Between a mortar hopper and the funnel below it runs an auger in a plastic liner. We need the tube that holds the liner; six a year.

Take the funnel's flat top as zero. The liner is 108 mm outside, 102 mm inside and 297.5 mm long, bonded in along its whole length. The hopper's underside is at 294 mm and has a recess of 113.2 mm diameter, 6 mm deep, with a 3 mm gasket of 103 x 112 mm in it. The tube's end must centre in that recess and press on the gasket. An 8 mm thick flange sits round the tube directly under the hopper.

The auger drags on the liner with up to 160 N m, and about 25 kg hangs below. The unit is taken off and hosed clean every shift.

A bore of 108.3 mm takes the 108 mm liner with 0.15 mm all round for glue. Standard 304 tube of 114.3 x 3 mm has that bore only in name: with 0.5% tolerance on the outside and 10% on the wall it can be 1.2 mm off, and the liner may not go in. So we buy 114.3 x 4 mm and bore it to 108.3 mm, which leaves the 3 mm wall; outside, only the ends are turned.

The length is 297.5 mm, flush with the liner. The top 11.5 mm is turned down to 113 mm. Eight millimetres of it carry the flange, which rests on the shoulder at 286 mm. The last 3.5 mm enter the hopper's recess and squeeze the 3 mm gasket by 0.5 mm. A 0.5 mm chamfer leads it in.

The weakest place is this turned end, 2.35 mm thick. The auger's 160 N m gives 160,000/(2π x 55.3² x 2.35) = 3.5 MPa there, so strength does not decide the wall. Funnel and flange are welded on before the tube is bored, since the welds shrink it and could use up the 0.15 mm for glue. Then the whole is passivated.

The model, in CadQuery:

```python
"""Barrel. Its turned end takes the flange and centres the tube in the hopper's recess."""

import cadquery as cq

FLANGE_T = 8
BARREL_SPIGOT = (113, 3.5)
BARREL_D = 114.3
BARREL_WALL = 3
BARREL_L = 324
OUTLET_H = 30
LINER_L = BARREL_L - OUTLET_H + BARREL_SPIGOT[1]
BARREL_SHOULDER = BARREL_L - OUTLET_H - FLANGE_T

barrel = (
    cq.Workplane("XY")
    .circle(BARREL_SPIGOT[0] / 2)
    .extrude(LINER_L)
    .faces(">Z")
    .edges()
    .chamfer(0.5)
    .union(cq.Workplane("XY").circle(BARREL_D / 2).extrude(BARREL_SHOULDER))
    .faces(">Z")
    .workplane()
    .hole(BARREL_D - 2 * BARREL_WALL)
)

result = barrel
```
